- Ties a bundle of wires beside a small round circuit board in a robot joint, so that twisting in the joint never pulls at the plugs.
- Datum: centre of the board's outer face, z away from it.
- Board: 1.6 mm thick, 9 mm hole in the middle; two M3 screws at x = ±10.5 hold it and can hold more.
- Sockets stand on the board at y = -11 and y = 12.5.
- Wires: up to 5.6 mm across, through the board's hole. The joint turns a full turn each way. The wires must not touch the hole's glass-fibre edge.
- A common cable tie, up to 4.5 mm wide, holds them at one side.
- Pull: a few newtons. Up to 80 °C, some grease.
- 3,000 a year.

At 3,000 a year a small mould pays, and one moulding can do three jobs: line the hole, carry the tie and sit under the board's own screws. PA6 with 30% glass stays stiff under screw heads when warm, and grease doesn't harm it.

The foot is a strip 2 mm thick and 7 wide, along the line of the two screws, so it passes between the sockets. An 8.7 mm bush goes through the board's 9 mm hole and 0.5 mm beyond, so the wires touch only plastic. Its 6.6 mm bore gives the bundle 1 mm of play.

On one side a saddle rises from the bush, with 5 mm of height for the tie. A 1 mm lip at its end keeps the tie from slipping off. The saddle's flanks lean by 4°, so that it leaves the mould.

The part in OpenSCAD (millimetres):

```openscad
// Sensor anchor.

$fn = 96;

SCREW_CLEAR = 3.4;  // M3
LEAD_IN = 0.5;
SENSOR_BOARD_SCREWS = 21;
PCB = 1.6;
BOARD_HOLE = 9;
ANCHOR_D = 11;
ANCHOR_BORE = 6.6;
ANCHOR_W = 7;
ANCHOR_T = 2;
SADDLE_W = 4.5;
SADDLE_LEAN = 4;
TIE_ROOM = 5;
SADDLE_LIP = 1;
eps = 0.01;

// The saddle's side of an anchor, between flanks that lean for the mould.
module saddle_wedge(top) {
    high = top + TIE_ROOM + SADDLE_LIP;
    foot = SADDLE_W / 2 + high * tan(SADDLE_LEAN);
    translate([0, ANCHOR_D, 0])
        rotate([90, 0, 0])
            linear_extrude(ANCHOR_D)
                polygon([[-foot, 0], [foot, 0], [SADDLE_W / 2, high], [-SADDLE_W / 2, high]]);
}

// A saddle whose lip keeps the cable tie on, and a bush that lines the board's hole.
module anchor_hub(top) {
    bore = ANCHOR_BORE / 2;
    bush = BOARD_HOLE / 2 - 0.15;
    back = ANCHOR_D / 2;
    lip = top + TIE_ROOM;
    edge = 0.2;

    intersection() {
        rotate_extrude()
            polygon([
                [bore, top - eps], [back, top - eps],
                [back, lip], [back + SADDLE_LIP, lip],
                [back + SADDLE_LIP, lip + SADDLE_LIP], [bore, lip + SADDLE_LIP]
            ]);
        saddle_wedge(top);
    }
    rotate_extrude()
        polygon([
            [bore, 0], [bore + LEAD_IN, -LEAD_IN],
            [bush - edge, -LEAD_IN], [bush, edge - LEAD_IN],
            [bush, PCB], [back, PCB],
            [back, top], [bore, top]
        ]);
}

// Under both screws of the sensor board. Here z = 0 is the board's inner face, 1.6 below the brief's datum.
module sensor_anchor() {
    translate([0, 0, PCB])
        linear_extrude(ANCHOR_T)
            difference() {
                hull()
                    for (side = [-1, 1])
                        translate([side * SENSOR_BOARD_SCREWS / 2, 0])
                            circle(d = ANCHOR_W);
                circle(d = BOARD_HOLE);
                for (side = [-1, 1])
                    translate([side * SENSOR_BOARD_SCREWS / 2, 0])
                        circle(d = SCREW_CLEAR);
            }
    anchor_hub(PCB + ANCHOR_T);
}

sensor_anchor();
```
